- One panel of a leaning wall that glass units roll along. It carries seven rollers and closes the wall.
- Bay: 1040 wide x 915 mm high, with panels to the left, right and below. Datum is the bay's lower left corner.
- Roller centres: x = 220, 520, 820 at height 285; x = 70, 370, 670, 970 at height 795.
- Each roller sits in a plastic holder, body 72 mm (along x) x 21 mm with its corners cut off by 2.5 mm, pushed in from the front. Its catches spring out 4.3 mm behind the front face.
- Behind: steel rails with M4 threads at x = 15, 267.5, 520, 772.5 and 1025, heights 13, 465 and 885.
- Up to 100 N on one roller. Nothing else may stand proud of the front.
- 200 a year.

A flat plate with seven slots and fifteen holes suits the laser, and 200 a year wouldn't pay for a punch tool. Mild steel, painted dark, is stiff and cheap.

The holder's catches set the thickness: 4 mm leaves them 0.3 mm of play. It also sinks an M4 countersunk head completely, so glass can't touch a screw. Stiffness follows: 100 N midway between rails 452 mm apart bends a strip 230 mm wide, what is left beside a slot, by about 0.75 mm even if its ends were free to tilt.

The slots are 72.4 x 21.4 mm, 0.2 mm clear all round, with 3 mm corner radii. The panel measures 1038 x 913 mm, 1 mm short on each side, which leaves a 2 mm seam to its neighbours for paint and tolerance. Straight from the laser, the cut edges are square and can cut a hand. So before painting, the outer edges are broken by 0.3 mm, front and back, and the slots are deburred, but not chamfered: the catches hold on their rims.

The model, in build123d:

```python
"""Infeed upper panel 2.

The origin is the left end of the whole wall section, at the height of the glass's lower edge:
the bay's lower left corner lies at x = 420, z = 1565. The front face is y = 0, and y points into the wall.
"""

from collections import namedtuple
from build123d import *

X, Y, Z = Vector(1, 0, 0), Vector(0, 1, 0), Vector(0, 0, 1)
GAP, WALL_JOINT = 280, 20
LONG_WALL, SHORT_WALL = 3700, 2640
Section = namedtuple("Section", "name kind left length posts panels pitch first edges centres runner inset", defaults=[100])
INFEED = Section("Infeed", "Long", GAP / 2, LONG_WALL, (580, 1980, 3380), (420, 1040, 1040, 1200), 300, (190, 340, 190), (50, 3650), 3490, (260, 3660))
MIDDLE = Section("Middle", "Short", -GAP / 2 - SHORT_WALL, SHORT_WALL, (490, 2330), (350, 1100, 1190), 310, (260, 105, 105), (2590,), 2440, (60, 2600))
OUTFEED = MIDDLE._replace(name="Outfeed", left=MIDDLE.left - WALL_JOINT - SHORT_WALL, first=(415, 260, 260), edges=(50,), inset=120)
PANEL_T, PANEL_SEAM, PANEL_SCREW, PANEL_SCREW_INSET, PANEL_SCREW_PITCH = 4, 2, 4, 15, 280
TIERS = {"lower": (40, 1565), "upper": (1565, 2480)}
RAIL_US = (120, 545, 1000, 1565, 2030, 2450)
BOTTOM_ROWS, ODD_ROWS, EVEN_ROWS = (70, 170, 270), (780, 1430, 2360), (470, 1080, 1850)
EDGE_ROWS = (620, 930, 1260, 1640, 2105)
HOLDER = (72, 21, 26)
EDGE_BREAK = 0.3  # square edges from the laser can cut a hand
GLASS_SENSORS = {INFEED: ((265, 220), (3490, 220)), MIDDLE: ((265, 220),), OUTFEED: ((265, 220),)}
GAUGE_WINDOW = (3627, 350)  # in the infeed wall
CLEAR = {4: 4.5, 5: 5.5, 6: 6.6, 8: 9, 10: 11, 12: 13.5, 16: 17.5, 20: 22}


def spread(first, last, count):
    return [first + (last - first) * k / (count - 1) for k in range(count)]


def on_y(y, points, at=(0, 0)):
    return [(at[0] + a, y, at[1] + b) for a, b in points]


def facing(point, way=Z, x=None):
    """A place whose z points along way."""
    return Location(Plane(Vector(point), x_dir=x or (Y if abs(way.X) > 0.9 else X), z_dir=way))


def pegs(d, points, way, length, mode=Mode.ADD):
    with Locations(*[facing(p, way) for p in points]):
        Cylinder(d / 2, length, align=(Align.CENTER, Align.CENTER, Align.MIN), mode=mode)


Hole = namedtuple("Hole", "kind d at way depth")
HOLES = []  # a table of the holes; the solid doesn't need it


def holes(d, points, way, depth, kind="plain", bore=None):
    """A hole at a thread's own diameter is that thread."""
    pegs(bore or d, points, way, depth, Mode.SUBTRACT)
    HOLES.extend(Hole(kind, d, Vector(p), way, depth) for p in points)


def cones(d, points, way, depth):
    with Locations(*[facing(p, way) for p in points]):
        Cone(d / 2, 0, depth, align=(Align.CENTER, Align.CENTER, Align.MIN), mode=Mode.SUBTRACT)


def sinks(d, points, way, depth):
    """Countersunk holes for ISO 10642 screws."""
    holes(d, points, way, depth, "sink", CLEAR[d])
    cones(2.24 * d, points, way, 1.12 * d)


def across(y=0, x=0, z=0):
    """The x-z plane at y; what is drawn on it grows toward -y."""
    return Plane((x, y, z), x_dir=X, z_dir=-Y)


def panel_spans(s):
    edges = [sum(s.panels[:k]) for k in range(len(s.panels) + 1)]
    return list(zip(edges, edges[1:]))


def screw_columns(left, right):
    return spread(left + PANEL_SCREW_INSET, right - PANEL_SCREW_INSET, round((right - left) / PANEL_SCREW_PITCH) + 1)


SEAM_SCREWS = 13


def screw_rows(tier):
    u0, u1 = TIERS[tier]
    return [u + (SEAM_SCREWS if u == u0 else -SEAM_SCREWS if u == u1 else 0) for u in RAIL_US if u0 <= u <= u1]


def roller_spots(s):
    last = s.length - (160 if s.edges[-1] > s.length / 2 else 50)
    rows = ((ODD_ROWS, s.first[0], s.pitch), (EVEN_ROWS, s.first[1], s.pitch), (BOTTOM_ROWS, s.first[2], s.pitch // 2))
    field = [(x, u) for us, first, pitch in rows for u in us for x in range(first, last + 1, pitch)]
    return field + [(x, u) for x in s.edges for u in BOTTOM_ROWS + ODD_ROWS + EVEN_ROWS + EDGE_ROWS]


def on_panel(s, k, tier, spots):
    (x0, x1), (u0, u1) = panel_spans(s)[k], TIERS[tier]
    return [(x, u) for x, u in spots if x0 < x < x1 and u0 < u < u1]


def panel_screws(s, k, tier):
    return [(x, u) for x in screw_columns(*panel_spans(s)[k]) for u in screw_rows(tier)]


s = INFEED
k = 1
tier = "upper"

(x0, x1), (u0, u1), seam = panel_spans(s)[k], TIERS[tier], PANEL_SEAM / 2
with BuildPart() as part:
    with BuildSketch(across(PANEL_T)):
        with Locations(((x0 + x1) / 2, (u0 + u1) / 2)):
            RectangleRounded(x1 - x0 - 2 * seam, u1 - u0 - 2 * seam, 2)
        with Locations(*on_panel(s, k, tier, roller_spots(s))):
            RectangleRounded(HOLDER[0] + 0.4, HOLDER[1] + 0.4, 3, mode=Mode.SUBTRACT)
    extrude(amount=PANEL_T)
    # only the outer edges: the slots are deburred, and keep the rims that the holders' catches hold on
    chamfer([e for face in part.faces().filter_by(Axis.Y) for e in face.outer_wire().edges()], EDGE_BREAK)
    for d, spots in ((12, GLASS_SENSORS[s]), (18, [GAUGE_WINDOW] if s is INFEED else [])):
        if on_panel(s, k, tier, spots):
            holes(d, on_y(0, on_panel(s, k, tier, spots)), Y, PANEL_T)
    sinks(PANEL_SCREW, on_y(0, panel_screws(s, k, tier)), Y, PANEL_T)

result = part.part
```
